A small bezel has to lead sound from the front of a robot's housing to its microphone and keep out noise from the loudspeakers inside. It sits in an 8.0 mm hole through a 3 mm ABS wall and may not stand out from the front face. Behind the wall, 6 mm from its inner face, lies the microphone's circuit board; on it, on the hole's axis, stands a capsule 6.0 mm across that reaches about 3.1 mm toward the wall. An O-ring of 6 mm inside diameter and 1.5 mm cord lies on the board round the capsule and needs about a fifth of squeeze. The rooms are dry, up to 40 °C, and the port carries no load beyond the ring's push. Yearly need: 1,500.

The O-ring sets the length. A fifth of squeeze on a 1.5 mm cord leaves 1.2 mm, so the tube ends 6 − 1.2 = 4.8 mm behind the wall. That rear part is 10 mm across, which gives the ring a full face to press on and makes a shoulder against the wall. The ring pushes the bezel forward onto that shoulder, so it cannot work loose inward.

The front part is 3 mm long and ends level with the housing. At 8.08 mm it is pressed into the 8.0 mm hole from behind and stretches the ABS by 1%. A 6.2 mm bore runs right through and clears the capsule by 0.1 all round.

Everything is round about one axis, so it is turned and drilled from aluminium bar and parted off. A 0.3 mm chamfer breaks the visible edges and leads the bezel into its hole.

The part in FreeCAD (millimetres):

```python
"""Port bezel. Pressed in from behind; its shoulder is z = 0."""

import FreeCAD as App
import Part
from FreeCAD import Vector

WALL = 3
PORT_D = 8
BEZEL_SEAT, BEZEL_D, BEZEL_L, BEZEL_BORE, BEZEL_EDGE = PORT_D + 0.08, 10, 4.8, 6.2, 0.3

bezel = Part.makeCylinder(BEZEL_SEAT / 2, WALL)
bezel = bezel.fuse(Part.makeCylinder(BEZEL_D / 2, BEZEL_L, Vector(0, 0, -BEZEL_L)))
bezel = bezel.cut(Part.makeCylinder(BEZEL_BORE / 2, 20, Vector(0, 0, -10))).removeSplitter()
top_edges = [e for e in bezel.Edges if abs(e.CenterOfMass.z - WALL) < 0.001]
bezel = bezel.makeChamfer(BEZEL_EDGE, top_edges)

result = bezel
Part.show(result)
```
